- Stands one corner of a 0.3 kg quadcopter on the floor and cushions the arm's end when it hits the ground.
- Datum: the motor's axis, with the floor at z = 0.
- Arm: flat, from z = 3.5 to 7. Its end face runs through (5.2, 6) and (-2.6, 9.4).
- Frame: the heads of eight M2 screws under its middle also reach z = 0.
- Motor: a base 16 mm across above the arm. Its turning bell is 22.6 mm across and starts 3.3 mm above the base's underside. Its 2 mm shaft turns with the bell and ends 0.1 mm above that underside.
- Three M2 x 7 screws rise from under the arm into the motor, 6 mm from the axis at 0, 90 and 270 degrees, with medium thread locker. Their heads, under the arm, are 2 mm high. They need at least 1.5 mm of thread in the motor. No other fixing is available.
- It meets grass, grit and stones, and must reach the ground before the bell's edge does.
- 1,000 a year of this hand, and as many mirrored.

With no fixing of its own, the foot borrows the motor's. A flat pad lies between motor and arm, and the three screws clamp it. TPU creeps under them, so they rely on their thread locker to stay in. The pad is 2 mm thick: 7 - 3.5 - 2 leaves the 1.5 mm of thread that the screws need, and a thicker pad would not.

From the pad a solid toe drops past the arm's end to the floor. Its back follows the end face about 0.3 mm away, so a blow from outside pushes it against the arm instead of tearing the pad. A blow from below bends the pad, until the motor screws' heads, 1.5 mm above the floor, strike too. On flat ground the frame's screw heads land level with the toe and share the load. The toe reaches 15.3 mm from the axis, 4 mm beyond the bell.

TPU takes the knocks and springs back. Injection moulding gives it without layers that could split. The toe narrows toward the floor over its whole height, with at least 1 degree of draft on each face. With its back upright from 2 mm up, and its sides and tip from 6 mm up, these faces would drag in the mould. The pad's edge and holes stay upright: they are only 2 mm deep, and TPU flexes enough to come off them. Being solid, the toe cools slowly and may sink a little. The screw holes are 2.4 mm.

The model, in CadQuery:

```python
"""Foot. About the motor's axis, with the floor at z = 0."""

import math
import cadquery as cq

ARM_T, ARM_W, PLATE_T = 3.5, 7.6, 1.5
M2_HEAD_H = 2
MOUNT_R = 6
MOUNT_ANGLES = (0, 90, 270)
BOTTOM_Z = M2_HEAD_H
ARM_Z = BOTTOM_Z + PLATE_T
MIDDLE_Z = ARM_Z + ARM_T
EDGE = ARM_W * math.cos(math.radians(45))
MOTOR_PAD = [(-2.8, -2.8 - EDGE, 4), (1.5, -8.6, 2.2), (4.2, -4.4, 3), (8.6, -1.8, 2), (8.6, 1.4, 2), (5.2, 6, 2), (-2.6, 9.4, 0.8), (-5.6, EDGE - 5.6, 10)]
PAD_T = 2
PAD_HOLE, PAD_SCREW_HOLE = 4.4, 2.4  # the first clears the shaft's end; the second is ISO 273 medium for M2
PAD_HEEL = [(-7.4, -2, 1), (-2.8, -7.4, 1)]
TOE_AT, TOE_ANGLE = (1.4, 7.9), -23.5  # the toe's back runs along the arm's end face, 0.3 away
TOE_ROWS = [(0, 3.4, 0.8, 6.3), (2, 4.5, 0.14, 7.2), (6, 4.9, 0.06, 7.5), (MIDDLE_Z + PAD_T, 5, 0, 7.6)]  # height, half width, back, tip; at least 1 degree of draft throughout


def outline(workplane, corners):
    """A closed wire on the workplane from corners (x, y, radius)."""
    points = [cq.Vector(x, y) for x, y, _ in corners]
    runs = []
    for k, (at, (*_, radius)) in enumerate(zip(points, corners)):
        back, on = (points[k - 1] - at).normalized(), (points[(k + 1) % len(points)] - at).normalized()
        half = math.acos(back.dot(on)) / 2
        reach = radius / math.tan(half)
        runs.append((at + back * reach, at + (back + on).normalized() * (radius / math.sin(half) - radius), at + on * reach, radius))
    wire = workplane.moveTo(runs[-1][2].x, runs[-1][2].y)
    for start, middle, end, radius in runs:
        wire = wire.lineTo(start.x, start.y)
        if radius:
            wire = wire.threePointArc((middle.x, middle.y), (end.x, end.y))
    return wire.close()


def polar(radius, angle):
    return radius * math.cos(math.radians(angle)), radius * math.sin(math.radians(angle))


def toe_section(height, half, back, tip):
    shoulder = back + (tip - back) * 0.6
    corners = [(-half, back, 0.5), (half, back, 0.5), (half, shoulder, 2), (0, tip + 0.5, 3), (-half, shoulder, 2)]
    workplane = cq.Workplane("XY", origin=(*TOE_AT, height)).transformed(rotate=(0, 0, TOE_ANGLE))
    return outline(workplane, corners).val()


toe = cq.Workplane(obj=cq.Solid.makeLoft([toe_section(*row) for row in TOE_ROWS], True))
pad = outline(
    cq.Workplane("XY", origin=(0, 0, MIDDLE_Z)),
    [*MOTOR_PAD[1:5], (5.6, 7, 0), (-2.4, 10.4, 0), (-5.2, 1.5, 4), *PAD_HEEL],
).extrude(PAD_T)
shaft_hole = cq.Workplane("XY", origin=(0, 0, -1)).circle(PAD_HOLE / 2).extrude(MIDDLE_Z + PAD_T + 2)
screw_holes = (
    cq.Workplane("XY", origin=(0, 0, -1))
    .pushPoints([polar(MOUNT_R, angle) for angle in MOUNT_ANGLES])
    .circle(PAD_SCREW_HOLE / 2)
    .extrude(MIDDLE_Z + PAD_T + 2)
)

result = toe.union(pad).cut(shaft_hole).cut(screw_holes)
```
